Design the ground rail for a roadside mannequin's stand; there are two per stand, 800 a year. The rail slides lengthwise through a square socket, 37 mm inside and 242 mm long, and is locked there by an M8 screw pressing from below. Take the socket's middle as the datum.

Screw-in feet with M8 studs go in from below, 286 mm ahead of the datum and 286 mm behind it. They need a thread that holds, and that thread has to be in place before the rail is pushed through the socket. A 15 kg battery rests on top, centred 210 mm behind the datum. Under it two steel angles are welded between the two rails, flush with their tops; their outer faces lie 145 and 275 mm behind the datum. The open ends are closed by plugs that reach 12 mm in. If the stand is about to tip sideways, one rail carries everything, 343 N. Total length may not exceed 700 mm. Expect rain and salt.

Square tube of 35 x 35 x 2 mm leaves 2 mm in the 37 mm socket for the tubes' tolerances and the weld seam inside the socket. With all 343 N in the middle of the 572 mm between the feet, the moment is 343 × 0.572 / 4 = 49 N m, or about 19 MPa in S235.

A 2 mm wall holds fewer than two turns of M8, so the feet screw into rivet nuts. Their 11 mm holes are countersunk to 13 mm. The nuts' heads then lie flush, and the rail still passes the socket with them fitted.

The rail is 620 mm long, 24 mm beyond each foot. That keeps the edge of the hole 6.5 mm clear of the end plug. Sawing, drilling and countersinking are the only cuts. Zinc plating against the salt follows once the battery's angles are welded on, since welding would burn the zinc off and give off harmful fumes. The rivet nuts go in after plating.

The part in FreeCAD (millimetres):

```python
"""Rail. It runs backward along Z from its front end at Z = 0; the socket's middle is at Z = 310, and the +X face is the underside."""

import FreeCAD as App
import Part
from FreeCAD import Vector

TUBE_WALL, TUBE_R = 2, 3
RAIL, RAIL_L = 35, 620
FOOT_AT = RAIL_L / 2 - 24
RIVET_NUT_D = 11
RIVET_NUT_HEAD = 13


def rounded_bar(size, radius, length):
    bar = Part.makeBox(size, size, length, Vector(-size / 2, -size / 2, 0))
    corners = [e for e in bar.Edges if e.BoundBox.ZLength > length / 2]
    return bar.makeFillet(radius, corners)


def square_tube(size, wall, length):
    return rounded_bar(size, TUBE_R, length).cut(rounded_bar(size - 2 * wall, TUBE_R - wall, length))


result = square_tube(RAIL, TUBE_WALL, RAIL_L)
for end in (-1, 1):
    at = Vector(RAIL / 2, 0, RAIL_L / 2 + end * FOOT_AT)
    inward = Vector(-1, 0, 0)
    result = result.cut(Part.makeCylinder(RIVET_NUT_D / 2, RAIL / 2, at, inward))
    result = result.cut(Part.makeCone(RIVET_NUT_HEAD / 2, 0, RIVET_NUT_HEAD / 2, at, inward))

Part.show(result)
```
